This part is the body of a sealed lithium-ion cell. It holds two electrode rolls and their electrolyte, and passes their heat to a cooling plate below.

- The lid is aluminium, 148 × 40 mm with 3 mm corner radii. Its rim, 1 mm thick, lies on the mouth's edge, flush outside, and the closed case must be 102 mm high. The rest of it plugs the mouth 1 mm deep and will be cut to fit.
- Under the lid, the contents are 144.6 × 35.2 mm and, with the spacer below them, 98.6 mm high. They may swell 2.5 mm in thickness.
- The contents stand on a flat spacer, 144 × 36 mm.
- Neighbouring cells press evenly on both broad faces with 3 kN.
- Gas pressure may reach 1.0 MPa once, with neighbours in place.
- Nothing may leak in ten years.
- The shop's press can thin a wall by a quarter at most.
- 3,000,000 are needed a year.

Ten years without a leak favours a body with no seam of its own, so the can is drawn in one piece from aluminium 3003-H14. Only the lid's seam is left to weld.

The floor is 1 mm. Ironing takes the walls down to 0.75 mm, the most that the press allows. The inside is 38.5 mm thick, so contents swollen to 37.7 mm still fit. The depth of 100 mm takes the lid's plug and the contents with 0.4 mm to spare.

Drawing needs round corners: 3 mm on the uprights, to match the lid, and 2 mm round the bottom. Inside, the bottom radius is 1.25 mm and starts just where the spacer ends, so the spacer lies flat.

The clamp would put 10 MPa on the narrow walls and floor alone (3,000 N / 300 mm²). Tests must show that they don't buckle, and that the unbacked narrow walls survive 1.0 MPa; they will bulge.

CAD program (CadQuery, mm):

```python
"""Can."""

import cadquery as cq

WIDTH, THICK, HEIGHT = 148, 40, 102
CORNER, HEEL = 3, 2  # outside radii of the upright and the bottom edges
FLOOR, WALL = 1, 0.75  # the walls are ironed down from the floor's thickness
RIM_T = 1
CAN_H = HEIGHT - RIM_T


def can_form(inset, bottom, top=CAN_H):
    """The solid inside the can's outer face, set in."""
    return (
        cq.Workplane("XY", origin=(0, 0, bottom))
        .rect(WIDTH - 2 * inset, THICK - 2 * inset)
        .extrude(top - bottom)
        .edges("|Z")
        .fillet(CORNER - inset)
        .faces("<Z")
        .edges()
        .fillet(HEEL - inset)
    )


result = can_form(0, 0).cut(can_form(WALL, FLOOR))
```
